Under the screw of a breaker's wire terminal, a turning screw end would cut the strands. This part goes between them and presses the wire, 1 to 16 mm², onto a flat tongue 6.8 mm wide. The full clamping force is 2,000 N.

It hangs on the screw and travels with it. The screw has a 5 mm shoulder; below that, a 2.5 mm pintle reaches down 1 mm and is spread at 90° to 3.7 mm at its end. The screw must turn freely, and the wire must meet no projection.

Everything sits in a cage 8 mm long and 8.4 mm wide inside, with 0.8 mm corner radii, centred on the screw. Case walls stand 8.6 mm apart beyond the cage's open ends. From tongue to cage roof there are 7.7 mm, of which 6.5 mm must be free for the wire when open.

Used indoors. The yearly number is 4,000,000.

The height left for the plate is 7.7 − 6.5 = 1.2 mm. It is 1 mm thick, and the remaining 0.2 mm lets its edges clear the cage's corner radii under the roof.

It is 7.8 mm wide, with 0.3 mm of room at each side, so it slides but can't turn with the screw. Its 8 mm length presses the wire along the whole cage.

A 2.7 mm hole lets the pintle turn. The countersink below, 3.9 mm wide and 0.6 mm deep, takes the spread end, so the wire meets a flush face.

The plate overhangs the screw's shoulder by 1.5 mm at each end, but it is weakest across the hole. With 2,000 N spread over 8 mm of wire, each half takes 1,000 N, on average 2 mm from the middle; the shoulder's rim pushes back at an average of 2 × 2.5 / π = 1.6 mm. Hole and countersink leave a section modulus of about 0.73 mm³, so the plate bends there with about 1,000 × (2 − 1.6) / 0.73 = 550 MPa. Soft strip steel yields below 300 MPa, so the plate must be case hardened to carry that; the hard case also resists wear under the turning shoulder. The plate is pierced, countersunk and blanked from steel strip, then zinc plated after hardening and baked straight away, since hydrogen from the plating bath can crack a hard case under load.

CAD program (build123d, mm):

```python
"""Pressure plate."""

from build123d import *

PLAY = 0.2
CAGE_L = 8
PAD_T, PAD_W, PINTLE_D, PINTLE_HEAD = 1, 7.8, 2.5, 3.7


def outline(points):
    """A face from corners (u, v) or (u, v, radius)."""
    corners = [tuple(p) for p in points]
    face = Face(Wire.make_polygon([c[:2] for c in corners]))
    for u, v, *radius in corners:
        if any(radius):
            face = face.fillet_2d(radius[0], [face.vertices().sort_by_distance((u, v, 0))[0]])
    return face


def oblong(u0, v0, u1, v1, radius=0):
    return outline([(u0, v0, radius), (u1, v0, radius), (u1, v1, radius), (u0, v1, radius)])


def block(face, start, end, draft=0, plane=Plane.XY):
    """A face drawn out from start to end along the plane's normal; with draft it narrows on the way."""
    way = plane.z_dir * (end - start)
    solid = Solid.extrude(plane.offset(start) * face, way)
    walls = [f for f in solid.faces() if abs(f.normal_at().dot(plane.z_dir)) < 0.5]
    return solid.draft(walls, Plane(plane.z_dir * start, z_dir=way), draft) if draft else solid


def prism(face, start, end, draft=0, mode=Mode.ADD, plane=Plane.XY):
    add(block(face, start, end, draft, plane), mode=mode)


with BuildPart() as plate:
    prism(oblong(-PAD_W / 2, -CAGE_L / 2, PAD_W / 2, CAGE_L / 2, 0.5), 0, PAD_T)
    with Locations(Plane.XY.rotated((180, 0, 0))):
        CounterSinkHole((PINTLE_D + PLAY) / 2, (PINTLE_HEAD + PLAY) / 2, counter_sink_angle=90)

result = plate.part
```
